Two identical posts help a spine to hold a wafer robot's top flange above its base, and one of them also carries a drag chain and two connector plates. Measured from the base's top face and the post's centre line, the base offers two M5 clearance holes 24 mm apart; the flange's underside lies 588 mm up, with sockets 54 mm wide that end at 602 mm and have a flat with two M5 threads, 24 mm apart, at 595 mm; on the same side as that flat, the chain's end is fixed by two M3 screws 21 mm apart at 325 mm, and the plates have M4 threads 14 mm left of centre, seen from that side, at 21, 65, 441 and 485 mm. Either post should bear the lift's whole peak thrust of 2,000 N, pulling or pushing, in a cleanroom at 22 °C; 40 are needed a year.

A plain bar does this job, so I mill the post from 6061 flat bar, 40 x 10 mm and 602 mm long, and anodise it. All holes are in both posts, though only one uses those for chain and plates: one part is simpler to make and stock than two.

Pushing decides the thickness. With hinged ends, the bar buckles at π² x 69,000 x 3,333 / 588² = 6,600 N, three times the load. At 6 mm thick it would buckle at 1,400 N. Pulling is easy: across the upper screw holes 250 mm² remain, which gives 8 MPa.

The last 14 mm stand in the flange's socket and are screwed sideways to its flat, with the heads sunk 5 mm into the opposite face. The foot has two M5 threads in its end, 12 mm deep, with 2.5 mm of metal on either side. Chain and plates bear on the face that meets the flange.

The model, in build123d:

```python
"""Stay."""

from build123d import *

PROFILE = 40
FRAME_LOW = 90
SILL_Z = FRAME_LOW + PROFILE
ROBOT_PLATE_T = 12
ROBOT_BASE_T = 15
ROBOT_Z = SILL_Z + ROBOT_PLATE_T
BASE_TOP = ROBOT_Z + ROBOT_BASE_T
FLANGE_Z = 745
SPINE_L = FLANGE_Z - BASE_TOP
STAY_W, STAY_T = 40, 10
CHAIN_LINK = 26
CHAIN_FIXED_Z = 495
SOCKET_PLATE_T = 8
SOCKET_LEVELS = (200, 620)
CLEAR = {2: 2.4, 2.5: 2.9, 3: 3.4, 4: 4.5, 5: 5.5, 6: 6.6, 8: 9}
COUNTERBORE = {3: 6.5, 4: 8, 5: 9.5, 6: 11, 8: 15}
HIGH = (Align.CENTER, Align.CENTER, Align.MAX)
UP = (0, 0, 1)
DOWN = (0, 0, -1)
RIGHT = (1, 0, 0)
BACK = (0, 1, 0)
FRONT = (0, -1, 0)
CUT, BOTH = Mode.SUBTRACT, (-1, 1)


def on(x, y, z, out=UP, along=None):
    """A place on a face: its z points out of the face."""
    return Location(Plane((x, y, z), x_dir=along or (BACK if out[0] else RIGHT), z_dir=out))


def each(frames, places):
    """Every place in every frame."""
    frames, places = ([v] if isinstance(v, Location) else v for v in (frames, places))
    return [frame * place for frame in frames for place in places]


def opposite(places, through=0):
    """The same holes from the other side: on the mating face, or on the far face of a plate."""
    return each(places, on(0, 0, -through, DOWN))


def grid(dx, dy, z=0, out=UP):
    """Four places on a rectangle, or two if one side is nil."""
    return [on(x, y, z, out) for x in sorted({-dx / 2, dx / 2}) for y in sorted({-dy / 2, dy / 2})]


def block(x, y, z, mode=Mode.ADD):
    """A box; each size is (from, to), or a width about the origin."""
    spans = [sorted(v) if isinstance(v, tuple) else (-v / 2, v / 2) for v in (x, y, z)]
    with Locations(tuple((a + b) / 2 for a, b in spans)):
        Box(*(b - a for a, b in spans), mode=mode)


def drill(places, d, depth):
    with Locations(places):
        Cylinder(d / 2, depth, align=HIGH, mode=CUT)


def counterbore(places, m, sunk, depth):
    drill(places, CLEAR[m], depth)
    drill(places, COUNTERBORE[m], sunk)


STAY_HOLES = grid(24, 0)
STAY_TOP_HOLES = [on(s * 12, -STAY_T / 2, SPINE_L + 7, FRONT) for s in BOTH]
TENON = 14  # spine and stays reach into the flange
CHAIN_HOLES = [on(s * 10.5, 0, -CHAIN_LINK / 2, BACK) for s in BOTH]
SOCKET_PLATES = [Pos(STAY_W / 2 - 2, STAY_T / 2, z - BASE_TOP) for z in SOCKET_LEVELS]  # on the first stay: lift, arm
SOCKET_PLATE_HOLES = [on(-SOCKET_PLATE_T / 2, 0, s * 22, FRONT) for s in BOTH]

with BuildPart() as stay:
    block(STAY_W, STAY_T, (0, SPINE_L + TENON))
    drill(opposite(STAY_HOLES), 5, 12)
    counterbore(STAY_TOP_HOLES, 5, 5, STAY_T)
    drill(each(Pos(0, STAY_T / 2, CHAIN_FIXED_Z - BASE_TOP), CHAIN_HOLES), 3, STAY_T)
    drill(opposite(each(SOCKET_PLATES, SOCKET_PLATE_HOLES)), CLEAR[4], STAY_T)

result = stay.part
```
